- Lies between a drone's battery and its metal tray, stops the pack sliding and keeps it off the screw heads.
- Datum: middle of the pack; x along it, y outboard.
- Pack: 170 × 74 mm, 1.25 kg, soft-cased. Its rounded edges leave a flat underside of about 160 × 54.
- Tray: flat, with two openings of 38 × 36 at x = ±45. Two screw heads, 5.7 across and 1.65 high, stand at x = ±72.1, y = 12.8. The pad is glued to the tray.
- Two 20 mm straps pass round pack and tray at x = ±13.
- Straps and a 5 g jolt together press with about 180 N.
- The craft carries a left and a right pack on mirrored trays; 80 pads a year.

A soft pack must never touch a screw head, so thickness comes first. Foam 6 mm thick leaves 4.35 mm above the heads before it is squeezed. Each head stands in a 9 mm well, so the foam lies flat round it.

The pad is 164 × 58, enough to carry the whole flat underside. Its two windows repeat the tray's openings, so no foam hangs over a hole. Between them a solid bridge 52 mm wide lies under both straps, where the squeeze is greatest. About 6,700 mm² of foam is left, so 180 N presses it with 27 kPa.

The gap over the heads hangs on the foam: a soft open-cell foam can go nearly flat at 27 kPa and let the pack down on the screws. The pad is therefore of closed-cell EPDM that takes at least 35 kPa to squeeze by 25%. It gives less than 1.5 mm, and over 2.85 mm stays above the heads. Neoprene and PVC foams are ruled out, because they give off hydrogen chloride under the laser. Some EPDM foams are blended with neoprene, so the order asks for a sheet free of chlorine. Few glues hold well on EPDM, so the pad is fixed to the tray with a contact adhesive made for it.

The pad is the same from both faces, so turned over it fits the mirrored tray. It is cut from sheet on the laser, with 6 mm corners that are less likely to tear or peel.

The model, in build123d:

```python
"""Grip pad, as it lies on the left tray: z = 0 is its underside, below the middle of the pack."""

from math import cos, radians, sin
from build123d import *

ARM_COUNT = 6
ARM_STEP = 360 // ARM_COUNT
CLAMP_BOLT_Y = 15.5
PACK_Y = 143
TRAY_CLAMP_R = 171
TRAY_CORNER = 6
TRAY_WINDOW = (38, 36)
TRAY_WINDOW_X = 45
GRIP, GRIP_WELL_D = (164, 58, 6), 9  # under the whole pack; two low screw heads lie 4.3 deep in its wells


def polar(r, angle, across=0):
    """A point at that radius and angle, set off sideways by across."""
    a = radians(angle)
    return (r * cos(a) - across * sin(a), r * sin(a) + across * cos(a))


TRAY_BOLTS = [(x, y - PACK_Y) for a in (ARM_STEP, 2 * ARM_STEP) for x, y in (polar(TRAY_CLAMP_R, a, s * CLAMP_BOLT_Y) for s in (1, -1))]


def holes(points, d):
    """Round holes in the open sketch."""
    with Locations(*points):
        Circle(d / 2, mode=Mode.SUBTRACT)


with BuildPart() as grip:
    with BuildSketch():
        RectangleRounded(*GRIP[:2], TRAY_CORNER)
        with Locations((TRAY_WINDOW_X, 0), (-TRAY_WINDOW_X, 0)):
            RectangleRounded(*TRAY_WINDOW, TRAY_CORNER, mode=Mode.SUBTRACT)
        holes([(x, y) for x, y in TRAY_BOLTS if abs(x) < GRIP[0] / 2], GRIP_WELL_D)
    extrude(amount=GRIP[2])  # closed-cell EPDM without chlorine, at least 35 kPa at 25% squeeze

result = grip.part
```
